Please design the worm that pans a scanner head. It turns a bronze wheel of 40 teeth, module 1, 42 across its tips and 10 wide, whose axis is 26 mm away. One turn of the worm must move the wheel by one tooth, and the wheel must not drive it back.

Datum: midway between two ball bearings 8 × 16 × 5, whose inner faces stand at ±16. The worm is put in through their 16 mm bore. At the far end a plug leaves room to −25.5. On the other side a belt pulley, bore 5, has its teeth from 31.5 to 39.5 and its hub, with two set screws at right angles, from there to 47.5. A cover plate at 30 to 31 has a 6 mm hole for the shaft.

It runs at up to 400 rpm in grease, and a knock on the head pushes it endwise with 300 N. 200 a year.

Forty teeth of module 1 make a pitch diameter of 40, so 26 mm between the axes leaves 12 for the worm. With one start its lead is 3.14 mm and its lead angle 4.8°. The wheel can't drive it back as long as friction stays above about 0.08; a thinner worm would be steeper and let go sooner.

The thread is 14 across, so it passes the 16 mm bore. It is 18 long, since the wheel's tips reach into it over 2 × √(21² − 19²) = 17.9 mm.

Steel on bronze wants a hard, smooth flank: 42CrMo4, turned and threaded on a centre, with the thread hardened and the journals ground. These are 8.009 for a press fit. Necks of 9.3 lie below the thread's root of 9.5, so its tool runs out freely, but they can't shoulder the bearings for the 300 N: a chamfer of 0.32 would leave them flat only up to 8.65, and the rounded corner of a bearing's bore can reach out to 9.0. So the last 2 mm of neck at each bearing are 9.6, with the edge rounded by 0.1 at most. That leaves a flat ring from 9.0 to 9.4, or 5.8 mm², which takes the 300 N at 52 N/mm², little for this steel. It still passes the wheel's tips, which come within 5 mm of the worm's axis.

Beyond the bearing the shaft drops to 4.99 for plate and pulley, and ends at 47. A flat on its last 7 mm takes one of the hub's set screws; the other bears on the round.

The model, in build123d:

```python
"""Worm."""

import math
from functools import cache
from build123d import *

LEAD_IN = 0.5
MODULE = 1
WORM_D = 12
BACKLASH = 0.05
WORM_BEARING, WORM_BEARING_Y, WORM_HALF, WORM_ENDS, WORM_NECK_Y = (8, 16, 5), 16, 9, (-24, 47), 23  # 688
PAN_SHAFT = (5, 4.5, 15)
MOTOR_TEETH = 16
WORM_TEETH = 20
PULLEY_HUBS = {MOTOR_TEETH: (13, 6), WORM_TEETH: (16, 7)}  # diameter and length
WORM_LEAD = math.pi * MODULE
ADD = Mode.ADD
CUT = Mode.SUBTRACT


def rect(u0, u1, v0, v1, r=0):
    return [(u0, v0, r), (u1, v0, r), (u1, v1, r), (u0, v1, r)]


def outline(points):
    """A sketch from corners (u, v) or (u, v, radius)."""
    with BuildSketch() as sketch:
        Polygon(*[p[:2] for p in points], align=None)
        for p in points:
            if len(p) > 2 and p[2]:
                fillet(sketch.vertices().sort_by_distance((p[0], p[1], 0))[0], p[2])
    return sketch.sketch


def prism(shape, start, end, plane=Plane.XY, mode=ADD):
    """Extrudes corners or a sketch between two levels of a plane."""
    sketch = outline(shape) if isinstance(shape, list) else shape
    extrude(plane.offset(start) * sketch, amount=end - start, dir=plane.z_dir, mode=mode)


def turn(profile, mode=ADD):
    """Revolves corners (r, z) about z."""
    revolve(Plane.XZ * outline(profile), axis=Axis.Z, mode=mode)


def stepped(steps, end, bore=0):
    """The section of a shaft from its (diameter, where it begins), with a lead-in at every step up."""
    points, sizes, levels = [], [0] + [d for d, _ in steps] + [0], [z for _, z in steps] + [end]
    for below, above, z in zip(sizes, sizes[1:], levels):
        lead = min(LEAD_IN, abs(above - below) / 4)
        if above > below:
            points += [(max(below, bore) / 2, z), (above / 2 - lead, z), (above / 2, z + lead)]
        else:
            points += [(below / 2, z - lead), (below / 2 - lead, z), (max(above, bore) / 2, z)]
    return points


WORM_TIP_R, WORM_ROOT_R = WORM_D / 2 + MODULE, WORM_D / 2 - 1.25 * MODULE
WORM_GAP = lambda r: WORM_LEAD / 2 + BACKLASH + (2 * r - WORM_D) * math.tan(math.radians(20))
WORM_JOURNAL = WORM_BEARING[0] + 0.009  # m5
WORM_SHOULDER = (9.6, 2, 0.1)  # for a bearing: diameter, length, and the most that its edge is rounded
WORM_PROFILE = stepped([(WORM_JOURNAL, WORM_ENDS[0]), (2 * WORM_ROOT_R - 0.2, -WORM_BEARING_Y), (2 * WORM_TIP_R, -WORM_HALF), (2 * WORM_ROOT_R - 0.2, WORM_HALF), (WORM_JOURNAL, WORM_BEARING_Y),
                        (PAN_SHAFT[0] - 0.01, WORM_NECK_Y)], WORM_ENDS[1])
PULLEY_FLAT, WORM_FLAT_Y = PAN_SHAFT[1] - PAN_SHAFT[0] / 2, WORM_ENDS[1] - PULLEY_HUBS[WORM_TEETH][1]


@cache
def make_worm():
    over = WORM_TIP_R + 0.2
    section = Plane.XZ * outline([(WORM_ROOT_R, -WORM_GAP(WORM_ROOT_R) / 2), (over, -WORM_GAP(over) / 2), (over, WORM_GAP(over) / 2), (WORM_ROOT_R, WORM_GAP(WORM_ROOT_R) / 2)])
    groove = Solid.sweep(section.face(), Wire([Edge.make_helix(WORM_LEAD, WORM_LEAD, WORM_D / 2)]), is_frenet=True)
    d, length, edge = WORM_SHOULDER
    with BuildPart() as part:
        turn(WORM_PROFILE)
        for start in (-WORM_BEARING_Y, WORM_BEARING_Y - length):
            turn(rect(d / 4, d / 2, start, start + length, edge))
        prism(rect(PULLEY_FLAT, WORM_D, -WORM_D, WORM_D), WORM_FLAT_Y, WORM_ENDS[1], mode=CUT)  # for the pulley's set screw
        for k in range(-4, 4):  # runs out over the necks, short of the shoulders
            add(Pos(0, 0, k * WORM_LEAD) * groove, mode=CUT)
    return part.part


result = make_worm()
```
